Two of these valve flaps go in each vacuum pump, so 6,000 are needed a year. Each lets gas out of an 8 mm port in a flat iron seat and shuts against 1 bar from above, twice a turn at 1,400 rpm, under oil at up to 80 °C. An M4 screw holds it, 17 mm from the port's centre. Measured from the screw toward the port, the well around it runs from -5.7 to 28.7 mm and is 11.4 mm wide with round ends. Above the flap, a rigid stop is flat for 5.5 mm from the screw, then curves up at 65 mm radius through 10°.

The flap must be thin enough to roll onto the stop 47 times a second, yet not be pushed into the port. At 0.2 mm, bending to 65 mm radius gives 190,000 x 0.2 / (2 x 65) = 292 MPa, a modest figure for hard-rolled 301 strip; its life is still to be tested. Shut, 1 bar over the port's 4 mm radius gives about 1.24 x 0.1 x 16 / 0.04 = 50 MPa.

The outline is a plain slot shape, 28 mm long and 11 mm wide, with a 4.5 mm hole for the screw. It overlaps the port by 1.5 mm all round. With 0.2 mm to each side wall, the well keeps it from turning, so one screw is enough. There are no notches or sharp corners where a crack could start. Laser cutting needs no tool, and tumbling rounds the cut edges.

The part in build123d (millimetres):

```python
"""Reed."""

from build123d import *

CLEAR = {3: 3.4, 4: 4.5, 5: 5.5, 6: 6.6}
VALVE_X = 15
REED_SCREW = 32
WELL_W = 11.4
REED_T = 0.2
REED_W = WELL_W - 0.4
REED_L = REED_SCREW - VALVE_X


def reed_outline():
    with BuildSketch() as outline:
        with Locations((REED_L / 2, 0)):
            SlotCenterToCenter(REED_L, REED_W)
        Circle(CLEAR[4] / 2, mode=Mode.SUBTRACT)
    return outline.sketch


outline = reed_outline()
thickness = REED_T

with BuildPart() as piece:
    extrude(outline, thickness)

result = piece.part
```
